Between a headset's small housing and the wearer's cheek, a soft oval pad of 26.2 x 13.2 mm and 1.5 mm thickness needs a firm backing. The housing offers a flat land of about 14 x 7.5 mm, with two studs 2 mm across, 1 mm high and 9 mm apart along its length. The pad's centre lies 1 mm from their midpoint, away from the cable side. The pad is pressed on the skin with up to 0.9 N, and a thumb may push on either end with 5 N. The pad's edge must not catch or peel. 50,000 a year are called for.

The pad is nearly twice as long as the land, so the plate must carry its overhanging ends. It is an ABS moulding, 29 x 16 x 2 mm, cemented to the land. The floor is 1.1 mm thick. 5 N on an end, 7.5 mm beyond the land, bends it with about 13 MPa, even without counting the rim.

The recess is 26.4 x 13.4 mm and 0.9 mm deep, which leaves the pad 0.1 mm all round and shelters its lower edge, while 0.6 mm stands proud for the skin. The rim is 1.3 mm wide and rounded by 0.9 mm outside, because it lies next to the face. Two 2.2 mm holes take the studs, which end just below the floor's surface and so do not lift the pad. All features open along one axis, so the mould is two plain halves.

CAD program (FreeCAD, mm):

```python
"""Cheek plate. Cemented on the inner shell's land; it backs the whole pad, and its rim guards the pad's edge."""

import FreeCAD as App
import Part
from FreeCAD import Vector

WALL = 1.1
GLUE = 0.2  # play of glued seats, on the diameter
PLATE_L = 29
PLATE_W = 16
PLATE_H = 2
PLATE_R = 0.9
PLATE_RIM = 1.3
STUD_D = 2
STUD_PITCH = 9
STUD_Y = 1
STUDS = [(side * STUD_PITCH / 2, -STUD_Y) for side in (-1, 1)]


def elliptic_disc(rx, ry, z, height):
    edge = Part.Ellipse(Vector(0, 0, z), rx, ry).toShape()
    return Part.Face(Part.Wire([edge])).extrude(Vector(0, 0, height))


pocket = elliptic_disc(PLATE_L / 2 - PLATE_RIM, PLATE_W / 2 - PLATE_RIM, WALL, PLATE_H)

plate = elliptic_disc(PLATE_L / 2, PLATE_W / 2, 0, PLATE_H)
top = max(plate.Faces, key=lambda f: f.CenterOfMass.z)
plate = plate.makeFillet(PLATE_R, top.Edges).cut(pocket)

# the edge of the pocket's floor
floor = min(plate.Faces, key=lambda f: abs(f.CenterOfMass.z - WALL))
plate = plate.makeFillet(0.25, floor.Edges)

for x, y in STUDS:
    plate = plate.cut(Part.makeCylinder((STUD_D + GLUE) / 2, PLATE_H + 2, Vector(x, y, -1)))

result = plate
Part.show(result)
```
